A trolley's end frames lift off for shipping. Each leg stands in a socket at a chassis corner, and that socket is your part.

Heights are from the leg's foot, z = 0. The leg is a 25 mm tube, 25.16 mm over its paint. It stands on a 5 mm thick ring, 30 mm across, that closes the socket's lower end. An M10 bolt, put in from below through the ring, clamps the leg's foot to it. The end rail's outer face is 15 mm from the leg's axis, from z = 55 to 95, and the castor carrier's face is in the same plane from z = 20 to 55, but for its lowest 7.5 mm, which a bend rounds away from the socket. The trolley's side is also 15 mm from the axis. Nothing may rise above z = 95.

A push on the frame puts 110 N on each leg at z = 873, either way. Mop water runs in. Four sockets a trolley, 8,000 a year.

Length is what holds a pushed leg, so the socket uses all 95 mm of height. The push makes 110 N x 0.778 m = 86 N m at the mouth. Carried between mouth and floor, that is about 900 N sideways at the floor and 1,000 N at the mouth.

A 30 mm tube just touches the rail and carrier for welding and stays flush with the trolley's side. With a 2.2 mm wall its bore is 25.6 mm, which leaves 0.44 mm of play on the painted leg: enough to drop in by hand, and little enough for the mouth to share the load early. Paint as thick as the leg's would take 0.16 mm of that play, and more where it gathers, so the bore is masked. That leaves bare steel where mop water runs in and stands up to 4 mm deep below the drain, and rust there can seize the leg. The bore and the floor are therefore brushed with anti-rust wax after painting, before the frame goes in. The soft film gives way to the leg, but some rubs off each time the leg is drawn, so it is renewed whenever a frame has been out. The model below is the bare tube alone, without the ring or the wax.

The steel is S355, sawn and countersunk 1 mm at the mouth as a lead-in. A 4 mm drain goes through one wall, 6 mm above the floor and below the carrier.

The part in CadQuery (millimetres):

```python
"""Corner socket."""

import cadquery as cq

SOCKET_D = 30
SOCKET_L = 95
SOCKET_T = 2.2
SOCKET_BORE = SOCKET_D - 2 * SOCKET_T  # masked from paint, then waxed against rust
SOCKET_LEAD = 1
DRAIN_D = 4
DRAIN_Z = 6


def socket_tube(length):
    return (
        cq.Workplane("XY")
        .circle(SOCKET_D / 2)
        .extrude(length)
        .faces(">Z")
        .workplane()
        .cskHole(SOCKET_BORE, SOCKET_BORE + 2 * SOCKET_LEAD, 90)
    )


drain = (
    cq.Workplane("YZ")
    .center(0, DRAIN_Z)
    .circle(DRAIN_D / 2)
    .extrude(-SOCKET_D)
)
socket = socket_tube(SOCKET_L).cut(drain)

result = socket
```
